Job: turn the swing of a crank into a straight 25.5 mm stroke of a vertical rod, inside the Ø56 bore of a neck, where an M24 shank comes down to 29 mm above the cross shaft's axis.

Datum: the point where the shaft's axis crosses the rod's, with the rod raised. The shaft is Ø15.96 and runs straight across the rod's line. The crank sits on its left part, with a Ø26 hub and its working face 3.5 mm left of the datum. From that face a 6 mm hardened pin projects 6.5 mm to the right, on a 17.5 mm radius. Seen with the crank on the left, the pin is on the near side of the shaft. It moves from 51° above level to 43° below, and can overrun to 57° above.

The rod has an M10 thread, 16 mm long, and its shoulder is 38.5 mm below the datum. The shaft must stop the overrun at the top. At the bottom, a soft ring 64 mm below the datum stops the stroke. A full hand's force puts 3.7 kN on the pin. Make 100 a year.

The pin swings sideways while the rod only rises and falls, so the yoke needs a level groove for the pin and an upright fork around the shaft. I mill both from heat-treated 42CrMo4 flat bar.

The fork is 16.4 mm wide. Its round crotch meets the shaft when the crank reaches 57°. The flat foot lands on the soft ring after 25.5 mm.

The pin groove is 6.2 mm wide and 7 mm deep, open to the side so that the yoke can be hooked on. Behind it remains a web of 12.8 × 6.5 mm. At 3.7 kN, tension and bending in both directions add up to about 44 + 298 + 106 = 448 MPa, which is why I don't use mild steel.

The fork begins 0.5 mm from the crank's face. Below the crank, the foot thickens to 18.5 mm around the M10 thread, which is tapped 18.5 mm deep.

CAD program (CadQuery, mm):

```python
"""Yoke.

The origin is on the rod's axis at its M10 shoulder, 38.5 mm below the datum. X points right, Y to the far side and Z up.
"""

from math import radians, sin, tan
import cadquery as cq

BREAK = 0.5  # chamfer at the pin groove's mouth
EDGE = 1  # chamfer inside the fork's tips
RUN_FIT = 0.04  # taken off a shaft that runs in a bush
BUSH_BORE = 16
DRILL_POINT = 140
PITCH = {5: 0.8, 6: 1, 8: 1.25, 10: 1.5, 12: 1.75, 24: 3}
BUFFER_T = 6
FLANGE_Z = 168  # FLANGE_Z, SHAFT_Z, GUIDE_Z and YOKE_Z count from a level 233 mm below the datum
SHAFT_Z = 233
SPIGOT_L = 8
SHAFT_D = BUSH_BORE - RUN_FIT
THROW, PAST_PEG, PAST_LUG = 90, 6, 4  # degrees: the crank's swing, its overrun at the top, and the last bit down to the soft ring
CRANK_R, CRANK_UP = 17.5, 51  # degrees above the level with the rod raised
CRANK_RISE = CRANK_R * sin(radians(CRANK_UP))
LIFT = CRANK_R * sin(radians(CRANK_UP + PAST_PEG)) - CRANK_RISE
STROKE = CRANK_RISE + CRANK_R * sin(radians(THROW + PAST_LUG - CRANK_UP))
CRANK_X = -3.5
GUIDE_Z = FLANGE_Z - SPIGOT_L
BUFFER_H = 3  # floor of the recess that holds the buffer, which is the soft ring
YOKE_Z, YOKE_H = GUIDE_Z + BUFFER_H + BUFFER_T + STROKE, 65
YOKE_X0, YOKE_X1 = CRANK_X + 0.5, 10.5  # the sides of its fork
FOOT_W, FOOT_X, FOOT_H = 24, -8, 23
M10_TAPPED, M10_DRILLED = 18.5, 21
YOKE_BACK, YOKE_FRONT, YOKE_KNEE, YOKE_CORNER_R = 21, 15, 35, 3
FORK_W, YOKE_SLOT_W, YOKE_SLOT_DEPTH = 16.4, 6.2, 7
ROD_TOP_THREAD = 10
NEAR = 0.001


def half_section(*corners):
    """The outline that a turned piece is revolved from; corners are (diameter, z)."""
    return cq.Workplane("XZ").polyline([(d / 2, z) for d, z in corners]).close()


def blind_hole(d, depth):
    """The room of a drilled hole with its point, from z = 0 down."""
    point = d / 2 / tan(radians(DRILL_POINT / 2))
    return half_section((0, 0), (d, 0), (d, -depth), (0, -depth - point)).revolve(360, (0, 0, 0), (0, 1, 0))


def blind_thread(d, tapped, drilled, pitch=None):
    """The room of a tapped blind hole, from z = 0 down."""
    return blind_hole(d - (pitch or PITCH[d]), drilled).union(cq.Workplane("XY").circle(d / 2).extrude(-tapped))


YOKE_SLOT_H = SHAFT_Z + CRANK_RISE - YOKE_Z
FORK_H = SHAFT_Z - YOKE_Z - LIFT + (FORK_W - SHAFT_D) / 2  # the crotch meets the shaft when the crank reaches 57 degrees
YOKE_OUTLINE = [(-FOOT_W / 2, 0), (YOKE_FRONT, 0), (YOKE_FRONT, YOKE_H), (-YOKE_BACK, YOKE_H), (-YOKE_BACK, YOKE_KNEE)]

yoke = (
    cq.Workplane("YZ", origin=(FOOT_X, 0, 0))
    .polyline(YOKE_OUTLINE)
    .close()
    .extrude(YOKE_X1 - FOOT_X)
    .edges("|X")
    .fillet(YOKE_CORNER_R)
)

# the fork straddles the shaft
fork = (
    cq.Workplane("YZ", origin=(FOOT_X, 0, FORK_H + YOKE_H / 2))
    .slot2D(YOKE_H + FORK_W, FORK_W, 90)
    .extrude(YOKE_X1 - FOOT_X)
)
tips = cq.selectors.BoxSelector(
    (FOOT_X, -FORK_W / 2 - NEAR, YOKE_H - NEAR),
    (YOKE_X1, FORK_W / 2 + NEAR, YOKE_H + NEAR),
)
yoke = yoke.cut(fork).edges("|X").edges(tips).chamfer(EDGE)

# room for the crank
crank_room = cq.Workplane("XY", origin=(YOKE_X0 + FOOT_X, 0, FOOT_H)).box(
    -FOOT_X, 3 * YOKE_BACK, YOKE_H, centered=(False, True, False)
)
yoke = yoke.cut(crank_room)

# the crank pin's groove
groove = cq.Workplane("XY", origin=(YOKE_X0, -2 * YOKE_BACK, YOKE_SLOT_H)).box(
    YOKE_SLOT_DEPTH, 2 * YOKE_BACK, YOKE_SLOT_W, centered=(False, False, True)
)
mouth = cq.selectors.BoxSelector(
    (YOKE_X0 - NEAR, -YOKE_BACK, YOKE_SLOT_H - YOKE_SLOT_W),
    (YOKE_X0 + NEAR, 0, YOKE_SLOT_H + YOKE_SLOT_W),
)
yoke = yoke.cut(groove).edges("|Y").edges(mouth).chamfer(BREAK)

rod_thread = blind_thread(ROD_TOP_THREAD, M10_TAPPED, M10_DRILLED).rotate((0, 0, 0), (1, 0, 0), 180)
result = yoke.cut(rod_thread)
```
